Please design the lengthwise member of a driverless vehicle's welded chassis; two per vehicle, 120 a year. Measure x from mid-length and z from the ground.

- Below: floor plate, top at z 48, with a slot 70 mm wide under the gearbox, which sinks into it as it drops.
- Above: cross rails (x ±320 to ±380) and a post plate (x ±165), undersides at z 230.
- Beyond x ±381.5 the covers' tops lie at z 203; the end covers' inner faces are at x ±498.
- A 62 mm square gearbox passes through at x 0, z 90. It swings about an M12 pivot screw at x −190, z 90, rising 10 mm and dropping 13.
- Cable bushes of 40 mm sit at x ±230 and ±435, z 150.

On uneven ground a castor pushes up with 1,130 N at x ±385, while the load from above comes down at x ±120. Indoor use.

This member is a deep beam with a gap in the middle, so I stand a flat plate on edge: 5 mm S235, laser-cut, then welded and powder-coated with the chassis. All openings come from the same cut, so no drilling is needed.

The plate is 984 mm long, which leaves 6 mm to each end cover. It rises to z 230 between x ±380 to carry the rails, and steps down to 203 beyond, under the covers.

The gearbox passes through a notch 90 mm wide, open at the bottom so that the wheel can drop. Its top is at z 138. At full rise the gearbox's corner reaches about 132.5, so 5.5 mm remains. The notch's upper corners have an 8 mm radius.

Above the notch 92 mm of plate is left. The moment there is 1,130 N × 265 mm = 299 N m. With a section modulus of 5 × 92² / 6 = 7,053 mm³ that gives 42 MPa, low for this steel. The pivot hole is 12.5 mm for the M12 thread.

CAD program (CadQuery, mm):

```python
"""Long web, drawn lying flat: x runs from mid-length, y is the height above the ground (the brief's z), and z is the thickness."""

import cadquery as cq

LENGTH = 1000
BASE_TOP = 205
COVER_T = 2
FLOOR_Z, FLOOR_T = 42, 6
WEB_T = 5
CROSS_X = 375
CHASSIS_RAIL_T = 8
CABLE_WAYS, CABLE_WAY_Z, CABLE_WAY_D = (-435, -230, 230, 435), 150, 40
WHEEL_D = 180
PIVOT_X = -190
CABINET_LOW = 238
FLOOR_TOP, COVER_TOP, AXLE_Z = FLOOR_Z + FLOOR_T, BASE_TOP - COVER_T, WHEEL_D / 2
COVER_IN_X = LENGTH / 2 - COVER_T
WEB_TOP = CABINET_LOW - CHASSIS_RAIL_T

end, box = COVER_IN_X - 6, CROSS_X + WEB_T
half = [(45, 138), (45, FLOOR_TOP), (end, FLOOR_TOP), (end, COVER_TOP), (box, COVER_TOP), (box, WEB_TOP)]
web = (
    cq.Workplane("XY")
    .polyline(half + [(-x, y) for x, y in half[::-1]])
    .close()
    .extrude(WEB_T)
    .edges("|Z")
    .edges(cq.selectors.BoxSelector((-46, 137, -1), (46, 139, WEB_T + 1)))
    .fillet(8)
)
web = (
    web.faces(">Z")
    .workplane(origin=(0, 0, 0))
    .pushPoints([(PIVOT_X, AXLE_Z)])
    .hole(12.5)
)
web = (
    web.faces(">Z")
    .workplane(origin=(0, 0, 0))
    .pushPoints([(x, CABLE_WAY_Z) for x in CABLE_WAYS])
    .hole(CABLE_WAY_D)
)

result = web
```
